A toothed belt of 8 mm pitch runs along the side of a horizontal tube arm. This bracket holds the idler pulley at the belt's far end. Datum: the pulley's axis, at the arm's side face.

- The arm's side is flat for 102 mm above the datum and 82 mm below it. The bracket is welded there.
- The pulley is 88 mm over its flanges. Its middle plane lies 35 mm out from the arm.
- Its stub axle has a 54 mm flange that seats 60 mm out, facing the arm, and is clamped by one M12 screw from outside.
- The stub must slide at least 12 mm along the arm to tension the belt.
- Both belt strands leave along the arm, 40 mm above and below the datum.
- Belt load: up to 3.3 kN along the arm. 20 a year.

The stub wants a wall facing the arm, and the belt wants a free way out along it. A channel with its open side to the arm gives both: two legs weld to the arm above and below the pulley, and the ends stay open.

I laser-cut it from 8 mm S235 and bend it twice, with a 10 mm inner radius. It is 150 mm high, 110 mm long and 68 mm deep, which puts the inside of the web at the 60 mm seat. Between the legs there are 134 mm for the 88 mm pulley.

The belt pulls along the legs' 110 mm length, their stiff direction. At 35 mm from the weld, 3.3 kN bends the two legs by less than 4 MPa.

A slot for the M12 screw, 13.5 mm wide with 16 mm between its end centres, lets the stub slide. That takes up 32 mm of belt, four teeth.

CAD program (CadQuery, mm):

```python
"""Idler yoke. Its origin is on the pulley's axis at the web's outer face, 68 mm out from the arm; x runs along the arm and z toward it.

A jack screw, in a lug that is welded to the web's outer face later, pushes the stub along the slot to tension the belt.
"""

import cadquery as cq

CLEAR = {4: 4.5, 5: 5.5, 6: 6.6, 8: 9, 10: 11, 12: 13.5}  # ISO 273
YOKE_L, YOKE_W, YOKE_H, YOKE_T, YOKE_R, YOKE_SLOT = 110, 150, 68, 8, 10, 16


def yoke():
    inside = (
        cq.Workplane("XY", origin=(0, 0, YOKE_T))
        .box(YOKE_L, YOKE_W - 2 * YOKE_T, YOKE_H - YOKE_T, centered=(True, True, False))
        .edges("|X and <Z")
        .fillet(YOKE_R)
    )
    return (
        cq.Workplane("XY")
        .box(YOKE_L, YOKE_W, YOKE_H, centered=(True, True, False))
        .edges("|X and <Z")
        .fillet(YOKE_R + YOKE_T)
        .cut(inside)
    )


slot = cq.Workplane("XY").slot2D(YOKE_SLOT + CLEAR[12], CLEAR[12]).extrude(YOKE_T)
bracket = yoke().cut(slot)

result = bracket
```
